Design one of the two plates between which a steering handle pivots on a hydraulic grab. A worker sets the handle's angle and then pushes on it.

All sizes are from the handle's pivot:
- The handle is a 30 mm square tube. It turns on an M8 bolt, and a second M8 bolt 61 mm up the tube locks it.
- It must lock upright and at 20, 40 and 60° outward. With the locking bolt out, it folds inward.
- The steel beam that carries the plate has its top 21 mm below the pivot.
- The beam's end plate stands 71 mm outward and rises 16 mm above the pivot.
- The worker pushes with up to 300 N, 490 mm from the pivot. Both plates share this.

Outdoor use, 300 pieces a year.

Pushing with 300 N at 490 mm puts 300 × 490 / 61 = 2.4 kN on the locking bolt, so 1.2 kN on this plate. In 4.76 mm sheet the hole's wall sees 1,200 / (8 × 4.76) = 32 MPa. Mild steel S235 is enough, and it welds and folds easily.

The outline is a half disc of 71 mm radius on a straight foot 21 mm deep. It therefore stands on the beam and touches the end plate, and can be welded to both. Five 9 mm holes take the pivot and the four locking positions, and all are cut by the laser with the outline, so their spacing needs no jig.

From 19 mm inward of the pivot the plate is bent 25° away from the handle. The bend stiffens that end against sideways pushes. The plate is powder-coated with the frame.

The part in OpenSCAD (millimetres):

```openscad
// Quadrant left.

$fn = 96;

T5 = 4.76;
R5 = 5;
M8_FREE = 9;
BEAM_H = 85;
PIVOT_Z = 106;
QUADRANT_R = 71;
INDEX_R = 61;
INDEX_ANGLES = [0, 20, 40, 60];
FLARE_X = -19;
FLARE = 25;

eps = 0.01;
bend_steps = 12;
bend_axis = [FLARE_X, -T5 - R5, 0];

// The point (x, z) of a frame that leans toward +x.
function lean(angle, x, z) =
    [x * cos(angle) + z * sin(angle), z * cos(angle) - x * sin(angle)];

// A point of the bend, at radius r from its axis and a degrees into the fold,
// then moved straight on along the sheet.
function bend_point(r, a, along = 0) =
    [-r * sin(a) - along * cos(a), r * cos(a) - along * sin(a)];

module outline() {
    difference() {
        union() {
            difference() {
                circle(QUADRANT_R, $fn = 360);
                translate([-1.5 * QUADRANT_R, -2 * QUADRANT_R])
                    square([3 * QUADRANT_R, 2 * QUADRANT_R]);
            }
            translate([-QUADRANT_R, BEAM_H - PIVOT_Z])
                square([2 * QUADRANT_R, PIVOT_Z - BEAM_H]);
        }
        circle(d = M8_FREE);
        for (a = INDEX_ANGLES)
            translate(lean(a, 0, INDEX_R))
                circle(d = M8_FREE);
    }
}

// The flat sheet between x and x + 3 * QUADRANT_R.
module sheet(x) {
    rotate([90, 0, 0])
        linear_extrude(T5)
            intersection() {
                outline();
                translate([x, -1.5 * QUADRANT_R])
                    square(3 * QUADRANT_R);
            }
}

// The curved root of the flange, which reaches into the flat sheet at both ends.
module bend() {
    bottom = BEAM_H - PIVOT_Z;
    top = sqrt(pow(QUADRANT_R, 2) - pow(FLARE_X, 2));
    outer = R5 + T5;
    translate([bend_axis.x, bend_axis.y, bottom])
        linear_extrude(top - bottom)
            polygon(concat(
                [bend_point(outer, 0, -eps)],
                [for (i = [0 : bend_steps]) bend_point(outer, FLARE * i / bend_steps)],
                [bend_point(outer, FLARE, eps), bend_point(R5, FLARE, eps)],
                [for (i = [bend_steps : -1 : 0]) bend_point(R5, FLARE * i / bend_steps)],
                [bend_point(R5, 0, -eps)]
            ));
}

union() {
    sheet(FLARE_X);
    bend();
    translate(bend_axis)
        rotate([0, 0, FLARE])
            translate(-bend_axis)
                sheet(FLARE_X - 3 * QUADRANT_R);
}
```
